We need the upper deck of a drone body, 300 a year. It closes the body over four arm roots and takes 1.5 kN of inward push from each at peak thrust.

From the centre, x left and y rearward, with u outward along each diagonal and v across it:
- roots 48 wide from u 161, with M3 threads at u 166, 186 and 206, v ±19.5
- on all four sides, posts with M3 threads at (137, ±40)
- on all four sides, cover screws, M3 from above, at (95, ±55); nobody can reach a nut below
- an antenna foot at (0, -116): one M3 there and four on a 19 mm square around it.

A circuit board 116 mm square must lift out upward. On each side its 5 mm leads loop up through this deck and come down again 78 mm from the centre. The cover's walls stand 88 mm from the centre. Spray reaches the deck, and every gram counts.

A large opening and a compressive load pull against each other, so the middle is left open and the material kept in a broad ring between the roots. The opening is 164 mm across with cut corners. It passes the board, leaves 1.5 mm outside the lead loops, and stays under the cover.

The plate is 6061-T6, 2.5 mm thick, milled and anodised. Thirty-six pockets, 1.5 mm deep from below, leave a 1 mm skin between full-thickness ribs; the visible face stays smooth and holds no puddles. An 8 mm rim stays whole beside the opening.

Tips 48 mm wide cover the roots, where six 3.2 mm holes share the push at about 250 N each. The cover positions have 4.2 mm holes for self-clinching nuts, since a 2.5 mm plate gives M3 only five turns of thread.

CAD program (build123d, mm):

```python
"""Top plate."""

from math import cos, radians, sin
from build123d import *

M3_CLEAR = 3.2
BODY_TURN = -45
PLATE = 2.5
PLATE_FLOOR, POCKET_CORNER = 1, 4.2  # the plate is pocketed from below, alike on all four sides
TOP_POCKETS = ((90, 118, 14, 48), (122, 155, 14, 34), (134, 155, -10, 10))  # x from, to, y from, to
TOP_CORNER_POCKETS = (((122, 46), (155, 46), (155, 112), (122, 79)), ((84, 62), (118, 62), (118, 105), (112, 108), (75, 71)))
PLATE_SIDE, PLATE_TIP, PLATE_NECK = 161, 210, 193
HATCH, HATCH_CUT = 82, 30  # opening under the cover
POST_AT = (137, 40)
MAST_AT, MAST_SQUARE = (0, -116), 19  # holes for an antenna foot
COVER_EAR = (95, 55)
CLINCH_HOLE = 4.2
ROOT_W = 48
ROOT_HOLES = [(x, y) for x in (166, 186, 206) for y in (-19.5, 19.5)]


def octagon(x, y, cut):
    return [(x, y - cut), (x - cut, y), (cut - x, y), (-x, y - cut), (-x, cut - y), (cut - x, -y), (x - cut, -y), (x, cut - y)]


def four(x, y):
    return [(x, y), (-x, y), (-x, -y), (x, -y)]


def round_about(points, start=0):
    """The points, repeated at each quarter turn."""
    turns = [radians(start + 90 * k) for k in range(4)]
    return [(x * cos(a) - y * sin(a), x * sin(a) + y * cos(a)) for a in turns for x, y in points]


def both_sides(x, y):
    return [(x, -y), (x, y)]


ROOT_SCREWS = round_about(ROOT_HOLES, -BODY_TURN)
POSTS = round_about(both_sides(*POST_AT))
COVER_SCREWS = round_about(both_sides(*COVER_EAR))
MAST_HOLES = [MAST_AT, *((MAST_AT[0] + x, MAST_AT[1] + y) for x, y in four(MAST_SQUARE / 2, MAST_SQUARE / 2))]


def plate_outline():
    neck = PLATE_SIDE * 2**0.5 - PLATE_NECK
    with BuildSketch() as outline:
        Polygon(*round_about([(PLATE_NECK, -neck), *both_sides(PLATE_TIP, ROOT_W / 2), (PLATE_NECK, neck)], -BODY_TURN), align=None)
        fillet(outline.vertices().filter_by(lambda v: Vector(v).length < PLATE_TIP), 25)
        fillet(outline.vertices().filter_by(lambda v: Vector(v).length > PLATE_TIP), 1.5)
    return outline.sketch


def pockets(boxes, corners=()):
    """The pockets of one side of a plate, mirrored about its middle and repeated on all four."""
    outlines = [((x0, y0), (x1, y0), (x1, y1), (x0, y1)) for x0, x1, y0, y1 in boxes] + list(corners)
    with BuildSketch() as side:
        for outline in outlines:
            Polygon(*outline, align=None)
        fillet(side.vertices(), POCKET_CORNER)
        mirror(about=Plane.XZ)
    with BuildSketch() as plan, PolarLocations(0, 4):
        add(side.sketch)
    return plan.sketch


with BuildPart() as plate:
    extrude(plate_outline(), amount=PLATE)
    with BuildSketch() as hatch:
        Polygon(*octagon(HATCH, HATCH, HATCH_CUT), align=None)
        fillet(hatch.vertices(), 8)
    extrude(amount=PLATE, mode=Mode.SUBTRACT)
    extrude(pockets(TOP_POCKETS, TOP_CORNER_POCKETS), amount=PLATE - PLATE_FLOOR, dir=(0, 0, 1), mode=Mode.SUBTRACT)
    with Locations(*ROOT_SCREWS, *POSTS, *MAST_HOLES):
        Hole(M3_CLEAR / 2)
    with Locations(*COVER_SCREWS):
        Hole(CLINCH_HOLE / 2)

result = plate.part
```
